At the rear of a bass cabinet a swinging steel link ties it to the cabinet above. The link runs between two upright supports; this is the left one.

Datum: centre of the back's outer face; distances run rearward and up.

- Link: 8 mm thick, 24 mm wide, with a 1 mm shim each side. M6 pivot 38 mm rearward, 279.5 mm up.
- An 8 mm ball-lock pin with 20 mm grip passes both supports. It holds the link swung down at 96.35 mm up, or the link of the cabinet below at 127.35 mm down, both 38 mm rearward.
- M6 nuts in the back, 32 mm left of centre, at −120, +130 and +250 mm.
- A heat sink begins 50 mm left of centre. Nothing may pass the cabinet's rim, 50 mm rearward.
- The cabinet's top is 293.5 mm up; its rim is notched to 58 mm either side of centre, with 8 mm corners at the back, for the link and its supports.
- The link pushes with up to 1.4 kN, rearward and down at about 42 degrees, shared by the two supports.
- Outdoors; 600 a year.

The link's force pulls this support off the back as well as down, so it needs a broad foot as well as a deep cheek. An angle bent from 4 mm S235 gives both. It is laser-cut, bent, drilled and reamed, then powder coated; finishing the pin holes after bending keeps them in line with the right-hand support. The pin and pivot holes are plugged for coating, as 0.06 to 0.1 mm of powder on their walls would take up most or all of their 0.2 mm of play; the bare bores are greased at assembly.

The cheek's inner face is 5.5 mm from centre: half the link, a shim and 0.5 mm of play for paint and plate scatter. Both cheeks then measure 19 mm over their outsides, within the pin's 20 mm grip.

The foot reaches 45.5 mm from centre, clear of the heat sink. The cheek is 50 mm deep, flush with the rim, with 6 mm rounded corners. The angle runs from 142 mm below the datum to 291.5 mm above, which leaves 12 mm of steel beyond the pivot's centre. The top screw, 29.5 mm under the pivot, takes most of the rearward pull.

Pin holes are 8.2 mm and the pivot hole 6.2 mm.

The model, in FreeCAD:

```python
"""Sub spine left."""

import FreeCAD as App
import Part
from FreeCAD import Vector
from math import cos, dist, radians, sin

EL_PITCH = 300
SUB_PITCH = 590
SUB_DEEP = 730
SUB_RIM = 50
SUB_BACK_Y = SUB_DEEP - SUB_RIM  # outer face
POST_DEEP = 30
PIN_HOLE = 8.2
PIN_Y, PIN_IN = POST_DEEP / 2, 16  # the front pins, which hinge two cabinets together, lie PIN_IN above the joint between them
BOLT_HOLE = 6.2
AIM_DOWN = 3  # the link is so long that an array element above stands level when pinned in its 3-degree splay hole
SPLAY_R, SPLAY_FROM = 575, 6  # that element's splay holes lie on an arc about its front pins
LINK_T = 8
LINK_PLAY = 0.5
SHIM_T = 1
LINK_SLOT = 3
CHEEK_T, CHEEK_FLANGE, SPINE_X = 4, 40, 32
SUB_SPINE = dict(back=SUB_BACK_Y, deep=SUB_RIM, ends=(-142, 291.5), bolts=(-120, 130, 250), pivot=(718, 279.5))
CHEEK_X = LINK_T / 2 + LINK_PLAY + SHIM_T


def polar(r, angle):
    return r * cos(radians(angle)), r * sin(radians(angle))


def splay_hole(angle):
    y, z = polar(SPLAY_R, SPLAY_FROM + angle)
    return PIN_Y + y, PIN_IN - EL_PITCH / 2 + z


SUB_LINK_AIM = (splay_hole(AIM_DOWN)[0], splay_hole(AIM_DOWN)[1] + (EL_PITCH + SUB_PITCH) / 2)
SUB_LINK = dist(SUB_SPINE["pivot"], SUB_LINK_AIM)
SUB_LINK_UP, SUB_LINK_STOWED = ((SUB_SPINE["pivot"][0], SUB_SPINE["pivot"][1] + k * (SUB_LINK + LINK_SLOT / 2)) for k in (1, -1))
SUB_SPINE["pins"] = [(SUB_LINK_UP[0], SUB_LINK_UP[1] - SUB_PITCH), SUB_LINK_STOWED]


def nearest_edge(shape, point):
    return min(shape.Edges, key=lambda e: e.CenterOfMass.distanceToPoint(point))


def angle_bar(t, radius, long, short, length):
    """A bent angle: outer corner on the origin, legs along +x and +y."""
    outline = [(0, 0), (long, 0), (long, t), (t, t), (t, short), (0, short), (0, 0)]
    profile = Part.Face(Part.makePolygon([Vector(x, y, 0) for x, y in outline]))
    bar = profile.extrude(Vector(0, 0, length))
    bar = bar.makeFillet(radius, [nearest_edge(bar, Vector(t, t, length / 2))])
    return bar.makeFillet(radius + t, [nearest_edge(bar, Vector(0, 0, length / 2))])


def cheek(spine):
    """The right cheek of a spine, in the cabinet's axes from the middle of its back.."""
    low, high = spine["ends"]
    part = angle_bar(CHEEK_T, CHEEK_T, CHEEK_FLANGE, spine["deep"], high - low)
    part = part.translated(Vector(CHEEK_X, 0, low))
    corners = [e for e in part.Edges if e.CenterOfMass.y > spine["deep"] - 0.01 and e.BoundBox.XLength > 1]
    part = part.makeFillet(6, corners)
    for d, places in ((PIN_HOLE, spine["pins"]), (BOLT_HOLE, [spine["pivot"]])):
        for y, z in places:
            part = part.cut(
                Part.makeCylinder(d / 2, CHEEK_X + CHEEK_FLANGE, Vector(0, y - spine["back"], z), Vector(1, 0, 0))
            )
    for z in spine["bolts"]:
        part = part.cut(Part.makeCylinder(3.3, spine["deep"], Vector(SPINE_X, 0, z), Vector(0, 1, 0)))
    return part


def make_sub_spine_right():
    return cheek(SUB_SPINE)


result = make_sub_spine_right().mirror(Vector(0, 0, 0), Vector(1, 0, 0))
Part.show(result)
```
